After a printing table has been aligned, air calipers on the plate below pinch thin steel tabs that hang from it. This part carries one tab. The table's underside is 45 mm above the lower plate, and the tab, 44 mm wide and 1.5 mm thick, must lie with its top face at 25 mm. The caliper's body ends 20 mm from its own centre, and the tab is held from 70 mm outward. The table's 12 mm back plate can be reached from above until a flat top closes it. In an emergency stop the tab pulls 330 N along its length, and printing adds 160 N across it. There are four in each machine, 120 a year.

This is a spacer that must not rock, so I make it a solid block, milled from 6061 and anodised. Its height is the 20 mm between table and tab. It is 44 mm wide, like the tab, and 24 mm long.

The pull of 330 N acts about 21 mm below the table. That is 6.9 N m, and over the 12 mm from the screws to the block's edge it loads two M5 screws with some 290 N each, which is little.

The M5 screws come from above, through the back plate, into blind threads 14 mm apart. The tab's two M4 screws come from below, 32 mm apart. The upper and lower holes overlap in height, so I set them side by side along the width, where 4.5 mm of metal stays between them.

The model, in CadQuery:

```python
"""Tab foot."""

import math
import cadquery as cq

PITCH = {4: 0.7, 5: 0.8}
TAP_DRILL = {4: 3.3, 5: 4.2}
POINT = math.tan(math.radians(31)) / 2  # length of a drill's point, in diameters

STAGE_H = 45
TAB_W, TAB_T, TAB_FOOT_X, TAB_FOOT_L, TAB_FOOT_H = 44, 1.5, 82, 24, 20
TAB_Z = STAGE_H - TAB_FOOT_H - TAB_T


def tap(d, length):
    """Tapped hole, down from the seat of the screw's head: two pitches past the screw, drilled two more."""
    pitch, core = PITCH[d], TAP_DRILL[d]
    thread, drilled = length + 2 * pitch, length + 4 * pitch
    return (
        cq.Workplane("XZ")
        .polyline([
            (0, 0),
            (d / 2, 0),
            (d / 2, -thread),
            (core / 2, -thread),
            (core / 2, -drilled),
            (0, -drilled - POINT * core),
        ])
        .close()
        .revolve(360, (0, 0), (0, 1))
    )


def make_tab_foot():
    part = cq.Workplane("XY", origin=(TAB_FOOT_X, 0, STAGE_H - TAB_FOOT_H)).box(
        TAB_FOOT_L, TAB_W, TAB_FOOT_H, centered=(True, True, False)
    )
    tab_screw = tap(4, 10).rotate((0, 0, 0), (1, 0, 0), 180)
    for y in (-16, 16):
        part = part.cut(tab_screw.translate((TAB_FOOT_X, y, TAB_Z)))
    tab_foot_screw = tap(5, 16)
    for y in (-7, 7):
        part = part.cut(tab_foot_screw.translate((TAB_FOOT_X, y, STAGE_H + 6)))
    return part


result = make_tab_foot()
```
